Each folding propeller blade swings about an M4 bolt that ties a hub and a plate together, and needs a proper bearing there. From the hub's face upward the stack is: a wave spring (inside diameter 11 mm, 4 mm free, 25 N/mm), a 0.5 mm shim, the blade's eye (8 mm thick, 10.2 mm bore), another 0.5 mm shim, the plate. The plate also rests on the hub's pillar, which stands 10.7 mm above that face beside the blade. The shims have 10.1 mm bores. The bolt must be fully tightened while the blade still turns, held only by 50 to 65 N from the spring. At 6,000 rpm the blade pulls outward with 1.5 kN. Rain and chemicals reach the joint. Twelve go in each machine, so 1,200 a year.

The bolt's clamping force must go past the blade, so the sleeve is a solid distance piece between hub and plate. Its length sets the spring: 8 mm of blade and 1 mm of shims, plus 1.7 mm for the spring, is 10.7 mm, level with the hub's pillar. Squeezed by 2.3 mm, the spring presses with 57 N.

It is also the bearing. A bare M4 bolt over this span would see 1.5 kN x 10.7 mm / 4 = 4 N m, or about 1,300 MPa at the root of its thread. At 10 mm outside and 4.2 mm inside, the sleeve sees 42 MPa, and the blade's plastic bears on it with 19 MPa. The outside leaves 0.2 mm of play in the eye.

Stainless 303 turns cleanly and resists the chemicals once passivated. The sleeve is drilled and parted off from 10 mm bright bar, whose drawn surface serves as the running face.

The model, in CadQuery:

```python
"""Blade sleeve. The bolt clamps this solid between hub and plate, and the blade swings on it."""

import cadquery as cq

BLADE_WASHER = 0.5
ROOT_THICK = 8
BLADE_BOLT_HOLE = 4.2
BLADE_SLEEVE_D = 10
WAVE_GAP = 1.7
BLADE_GAP = WAVE_GAP + ROOT_THICK + 2 * BLADE_WASHER


def ring(d, hole, height):
    return cq.Workplane("XY").circle(d / 2).circle(hole / 2).extrude(height)


result = ring(BLADE_SLEEVE_D, BLADE_BOLT_HOLE, BLADE_GAP)
```
